Each foot of a toy robot has a small gear train between motor and wheels. This gear takes the drive from the stage before and hands it to the axle's gear.

Heights are from the lower thrust face in the case; the upper one is at 8.4 mm.

- Fixed steel pin, Ø1.5, on which it turns.
- Driving pinion: nylon, 10 teeth, module 0.5, 20°, profile shift +0.3, centre 9 mm away, heights 4.05 to 8.65.
- Driven gear: nylon, 22 teeth, same module, shift −0.3, centre 8.5 mm away, heights 0.65 to 5.35. Its axle, Ø2.5, continues upward.
- Output torque at the axle: 30 mN m running at 200 rpm, 110 with the motor stalled.
- Greased at assembly, never serviced, and quiet enough for a living room.

Two feet make 200,000 a year.

Both mates are nylon, so this gear is acetal: the unlike pair wears less and runs quieter than nylon on nylon. Wheel and pinion are one injection moulding, so no joint has to carry the torque.

The centre distances set the teeth: 26 on the wheel and 12 on the pinion, with shifts of −0.3 and +0.3 to match the mates. The positive shift also thickens the pinion's roots. The wheel is 13.7 mm over its tips and passes the axle with 0.4 mm to spare.

The pinion carries the higher load. Stalled, the tooth force is 110 / 5.5 = 20 N. Over 4.7 mm of meshing width, with a form factor of about 0.3, the root sees 20 / (4.7 × 0.5 × 0.3) = 28 MPa, which acetal stands. The pinion is 5.7 mm long, so it covers its mate fully. The wheel needs only 2.4 mm.

The bore is 1.6 mm for the 1.5 mm pin. The gear is 8.1 mm long overall, which leaves 0.15 mm to each thrust face.

CAD program (FreeCAD, mm):

```python
"""Third gear. The lower thrust face in the case is at Z = 0.75."""

import math
import FreeCAD as App
import Part
from FreeCAD import Vector

MODULE, STAGES, SHIFT, BACKLASH = 0.5, [(8, 28), (10, 30), (10, 26), (12, 22)], 0.3, 0.08
GEAR_PIN = 1.5
GEAR_FACES = [((12.9, 15.2), (8.4, 12.9)), ((9.4, 11.8), (4.8, 9.4)), ((6.6, 9), (0.9, 6.6))]  # wheel and pinion of each compound gear


def spline(points):
    curve = Part.BSplineCurve()
    curve.interpolate(points)
    return curve.toShape()


def gear_outline(teeth, shift):
    """Involute teeth of 20 degrees, the first on +X."""
    pressure, pitch = math.radians(20), MODULE * teeth / 2
    base, root, tip = pitch * math.cos(pressure), pitch - MODULE * (1.25 - shift), pitch + MODULE * (min(1, 0.55 + teeth / 35) + shift)
    involute = lambda angle: math.tan(angle) - angle
    thick = (MODULE * (math.pi / 2 + 2 * shift * math.tan(pressure)) - BACKLASH / 2) / (2 * pitch) + involute(pressure)
    half = lambda r: thick - involute(math.acos(min(base / r, 1)))
    radii = [max(base, root) + (tip - max(base, root)) * k / 3 for k in range(4)]
    edges = []
    for k in range(teeth):
        at = lambda r, angle: Vector(r * math.cos(angle + 2 * math.pi * k / teeth), r * math.sin(angle + 2 * math.pi * k / teeth), 0)
        rising, falling = [at(r, -half(r)) for r in radii], [at(r, half(r)) for r in reversed(radii)]
        feet = [at(root, half(root)), at(root, 2 * math.pi / teeth - half(root))]
        if root < base:
            edges.append(Part.makeLine(at(root, -half(root)), rising[0]))
        edges += [spline(rising), Part.makeLine(rising[-1], falling[0]), spline(falling)]
        if root < base:
            edges.append(Part.makeLine(falling[-1], feet[0]))
        edges.append(Part.makeLine(*feet))
    return Part.Face(Part.Wire(edges))


def gear(teeth, shift, z0, z1):
    return gear_outline(teeth, shift).translated(Vector(0, 0, z0)).extrude(Vector(0, 0, z1 - z0))


k = 2

wheel, pinion = GEAR_FACES[k]
gears = gear(STAGES[k][1], -SHIFT, *wheel).fuse(gear(STAGES[k + 1][0], SHIFT, *pinion)).removeSplitter()
gears = gears.cut(Part.makeCylinder(GEAR_PIN / 2 + 0.05, 20)).removeSplitter()

result = gears
Part.show(result)
```
